- The part gives a soft lead battery post a hard, screwed contact for a copper link.
- Datum: top of the post, z = 0. The link's contact face must be at z = 10.
- Post: cast round the part, 24 mm in diameter in its grooves.
- Stud: set screw M10 x 40 with a dog point 7 mm in diameter and 5 mm long. It stands 18 mm above the contact face and must bottom firmly.
- Link: copper lug with a 10.5 mm hole.
- The nut is tightened to 20 Nm. This torque must not reach the post, where lead would creep.
- O-rings of 29.7 mm bore are later slid down over the part.
- 49 A steady, 4.5 kA for one second; acid vapour.
- Needed: 40,000 a year.

Torque decides the head. It is a hexagon 22 mm across flats and 10 mm high, so a second spanner can hold it against the nut. Its corners measure 25.4 mm and pass through the O-rings.

Free-cutting brass hexagon bar gives the flats for nothing, and the rest is turned in one chucking. Tin then protects the contact from acid vapour.

At 20 Nm the stud pulls with about 20 / (0.2 x 0.010) = 10 kN. The face, 21 mm across with a countersunk hole, has 251 mm², so it sees 40 MPa. The thread is 19 mm deep, and the drill's cone below it catches the dog point exactly 22 mm down.

The shank is 18 mm in diameter and 42 mm long. Two grooves of 3.15 mm, cut to 15 mm, lock it lengthwise in the lead. Round the stud hole 176 mm² of brass remain, which a short warms by about 14 K in a second.

The model, in build123d:

```python
"""Insert. The link's lug lies on its head. A second spanner holds the hexagon against the nut's 20 Nm, which so stays out of the plates."""

from math import radians, tan
from build123d import *

EDGE = 0.5
TERMINAL_AF = 22
TERMINAL_H = 10
HEAD_CONE = 2
INSERT_D, INSERT_L, GROOVES, GROOVE_W, GROOVE_D = 18, 42, (22, 30), 3.15, 15
STUD_D, STUD_PITCH, STUD_OUT = 10, 1.5, 18  # stud M10 for a link's lug up to 5 thick, with a hole of 10.5
STUD_L = 40
DOG_D = 7
DOG_L = 5
TAP_DRILL, TAP_DEPTH = 8.5, STUD_L - STUD_OUT - DOG_L + 1.5 * STUD_PITCH
DRILL_POINT = TAP_DRILL / 2 * tan(radians(31))
DRILL_DEPTH = STUD_L - STUD_OUT - DRILL_POINT * (1 - DOG_D / TAP_DRILL)  # the dog point seats in the drill's cone


def turned(*points):
    """The solid that an outline of (radius, z) sweeps about z; a third number rounds that corner."""
    with BuildPart() as part:
        with BuildSketch(Plane.XZ) as section:
            with BuildLine():
                Polyline(*[p[:2] for p in points], close=True)
            make_face()
            for r, z, radius in (p for p in points if len(p) == 3):
                fillet(section.vertices().sort_by_distance((r, z, 0))[0], radius)
        revolve(axis=Axis.Z)
    return part.part


def hexagon(across_flats, height, *outline):
    """A hexagon, turned to an outline."""
    with BuildPart() as part:
        with BuildSketch():
            RegularPolygon(across_flats / 2, 6, major_radius=False)
        extrude(amount=height)
        add(turned(*outline), mode=Mode.INTERSECT)
    return part.part


def insert_shank():
    """(radius, z) up the part of the insert that the post is cast round."""
    r, g = INSERT_D / 2, GROOVE_D / 2
    grooves = [p for z in GROOVES[::-1] for p in ((r, -z - GROOVE_W), (g, -z - GROOVE_W), (g, -z), (r, -z))]
    return [(0, -INSERT_L), (r, -INSERT_L), *grooves, (r, 0)]


r, top, tap, drill = TERMINAL_AF / 2, TERMINAL_H, STUD_D / 2, TAP_DRILL / 2
with BuildPart() as insert:
    add(hexagon(TERMINAL_AF, top, (0, 0), (r + HEAD_CONE, 0), (r + HEAD_CONE, top - HEAD_CONE), (r - EDGE, top), (0, top)))
    add(turned(*insert_shank(), (0, 0)))
    add(turned((0, top), (tap + EDGE, top), (tap, top - EDGE), (tap, top - TAP_DEPTH), (drill, top - TAP_DEPTH),
               (drill, top - DRILL_DEPTH), (0, top - DRILL_DEPTH - DRILL_POINT)), mode=Mode.SUBTRACT)

result = insert.part
```
